- Ties the top of a steel cabinet to its left side at the open front corner, from outside, where everybody sees it.
- Datum: the top left front corner; x to the right along the front, y back along the side, z up.
- Threads for M4 raised countersunk screws, head 7.5 across: in the front face at (x, z) = (19, -19), (64, -19) and (19, -57); in the side face at y = 32, z = -19 and -57. The top tray ends at z = -38; the side begins there.
- The steel corner has an outside radius of 1.6.
- Below z = -38 a door hinge begins at x = 38. The door's upper edge is at z = -41.
- Load: 63 N sideways, a quarter of a 250 N push on the cabinet. The opened door may also lean on it.
- 30,000 a year. Damp, knocks.

The load is small: 63 N on one screw is 63 / (4 x 2) = 8 MPa of bearing. The screw heads set the thickness. Their seat, from 7.5 down to a 5.2 hole at 90 degrees, is 1.15 deep, so 1 mm sheet could not hold it. In 2 mm DC01 there is 0.85 left beneath.

The front leg is L-shaped. Along the top tray it runs out to 75 and takes a second screw. Below the tray it narrows to 36, which is 2 mm short of the hinge. The side leg is a plain 58. Both are 66 high, so they cross the seam between top and side and are screwed on each side of it.

The inside of the bend has a radius of 1.5, just under the corner's 1.6, so the legs lie flat and do not ride on the corner. The free corners are cut off by 8. A progressive die makes the part; it is tumbled and powder coated, as hands will brush past it.

CAD program (OpenSCAD, mm):

```openscad
// Left top plate.

$fn = 96;

RIM = 38;
T_PLATE = 2;
SINK_D = 7.5;  // seat of a DIN 966 M4 head
SINK_HOLE = 5.2;
POST_W = 38;
POST_MID = POST_W / 2;
PLATE_H = 67;
PLATE_ARM = 75;
PLATE_SIDE = 58;
PLATE_FRONT = 36;
PLATE_CHAMFER = 8;
PLATE_R = 1.5;
ARM_SCREW = 64;
SIDE_SCREW = 32;

t = T_PLATE;
c = PLATE_CHAMFER;
top = -1;
bottom = -PLATE_H;
levels = [-RIM / 2, -RIM / 2 - RIM];
eps = 0.01;

// Points of an arc about the centre of the bend
function bend_arc(r, from, to) =
    let (n = $fn / 4)
    [for (i = [0 : n])
        let (a = from + (to - from) * i / n)
        [PLATE_R + r * cos(a), PLATE_R + r * sin(a)]];

// Two legs, joined by a bend that is tighter than the corner it covers
module bend() {
    translate([0, 0, bottom])
        linear_extrude(top - bottom)
            polygon(concat(
                [[2 * t, 0]],
                bend_arc(PLATE_R, 270, 180),
                [[0, 2 * t], [-t, 2 * t]],
                bend_arc(PLATE_R + t, 180, 270),
                [[2 * t, -t]]
            ));
}

module front() {
    rotate([90, 0, 0])
        linear_extrude(t)
            polygon([
                [t, bottom],
                [PLATE_FRONT - c, bottom], [PLATE_FRONT, bottom + c],
                [PLATE_FRONT, -RIM],
                [PLATE_ARM - c, -RIM], [PLATE_ARM, -RIM + c],
                [PLATE_ARM, top - c], [PLATE_ARM - c, top],
                [t, top]
            ]);
}

module side() {
    translate([-t, 0, 0])
        rotate([90, 0, 90])
            linear_extrude(t)
                polygon([
                    [t, bottom],
                    [PLATE_SIDE - c, bottom], [PLATE_SIDE, bottom + c],
                    [PLATE_SIDE, top - c], [PLATE_SIDE - c, top],
                    [t, top]
                ]);
}

// Screw hole along +z, with its 90 degree countersink at z = 0
module csk_hole() {
    translate([0, 0, -eps]) {
        cylinder(d = SINK_HOLE, h = t + 2 * eps);
        cylinder(r1 = SINK_D / 2 + eps, r2 = 0, h = SINK_D / 2 + eps);
    }
}

difference() {
    union() {
        bend();
        front();
        side();
    }

    // Countersunk screws, from the outside of each leg
    for (p = [[POST_MID, levels[0]], [POST_MID, levels[1]], [ARM_SCREW, levels[0]]])
        translate([p[0], -t, p[1]])
            rotate([-90, 0, 0])
                csk_hole();
    for (z = levels)
        translate([-t, SIDE_SCREW, z])
            rotate([0, 90, 0])
                csk_hole();
}
```
